A slit taper sleeve, wedged between shaft and belt pulley, carries a milling spindle's drive torque. The part wanted here pushes that sleeve in and keeps it there. Positions run rearward from the pulley's rear face.

- Sleeve: its end stands out to 2 mm when tight. It is 50 mm inside and 63.6 mm outside.
- Pulley: C45, with solid steel behind its face between 63 and 108 mm across.
- Shaft: ground, 50 mm.
- Rear collar: 70 mm across, beginning at 15 mm. It is taken off before this part is loosened.
- Force: at a friction of 0.12, an estimated 13 kN on the sleeve just holds the 70 N m drive torque. Provide three times that, evenly round the sleeve.
- 6,000 rpm, so it must run true.
- It leaves the machine through a 120 mm bore.
- Dry surroundings with belt dust.
- Yearly need: 600.

Screws into the pulley can pull this ring forward against the sleeve. Six M5 on a 75 mm circle share the 39 kN, 6.5 kN each, and spread it evenly. Tightened to 7.7 kN each, they give 46 kN, enough for about 250 N m.

All of that force must reach the sleeve, so the ring may not touch the pulley. A recess 1.5 mm deep takes the sleeve's end, which stands out 2 mm, and 0.5 mm stays open between ring and pulley. The recess is 64.6 mm across, 1 mm more than the sleeve.

The ring is 14 mm thick, which uses the 15 mm up to the collar but for 0.5 mm at each side. The screw heads lie 1 mm deep in their counterbores, since the collar's edge passes over them. An outside diameter of 88 mm leaves 1.75 mm of steel beyond the counterbores.

The bore has 0.04 mm of play on the ground shaft, which centres the ring for 6,000 rpm. It is a simple turned piece of C45, drilled and blackened.

The model, in CadQuery:

```python
"""Clamp ring. Z runs rearward along the spindle's axis, with the pulley's rear face at Z = 375."""

import cadquery as cq

EDGE = 0.5
SLIP = 0.04  # play of spigots and sliding fits
SCREW_HOLE = 5.5
COUNTERBORE_D = 9.5
COUNTERBORE_H = 6
PULLEY_END_Z = 375
COLLAR_Z = 390
CLAMP_D = 88
PULLEY_SEAT_D = 50
WEDGE_Z = 361
WEDGE_L = 16
WEDGE_D = 54
WEDGE_TAPER = 0.6
CLAMP_CIRCLE, CLAMP_ANGLES, CLAMP_DRAW = 75, range(30, 390, 60), 0.5


def wedge_d(z):
    return WEDGE_D + (z - WEDGE_Z) * WEDGE_TAPER


WEDGE_END_Z = WEDGE_Z + WEDGE_L
CLAMP_Z, CLAMP_END_Z = PULLEY_END_Z + CLAMP_DRAW, COLLAR_Z - 0.5
CLAMP_RECESS_D = wedge_d(WEDGE_END_Z) + 1

recess = (
    cq.Workplane("XY", origin=(0, 0, CLAMP_Z))
    .circle(CLAMP_RECESS_D / 2)
    .extrude(WEDGE_END_Z - CLAMP_Z)
)

ring = (
    cq.Workplane("XY", origin=(0, 0, CLAMP_Z))
    .circle(CLAMP_D / 2)
    .circle((PULLEY_SEAT_D + SLIP) / 2)
    .extrude(CLAMP_END_Z - CLAMP_Z)
    .cut(recess)
)

# both rims of the outside and of the bore
ring = ring.edges(
    cq.selectors.RadiusNthSelector(0) + cq.selectors.RadiusNthSelector(-1)
).chamfer(EDGE)

ring = (
    ring.faces(">Z")
    .workplane(origin=(0, 0, CLAMP_END_Z))
    .polarArray(CLAMP_CIRCLE / 2, CLAMP_ANGLES[0], 360, len(CLAMP_ANGLES))
    .cboreHole(SCREW_HOLE, COUNTERBORE_D, COUNTERBORE_H)
)

result = ring
```
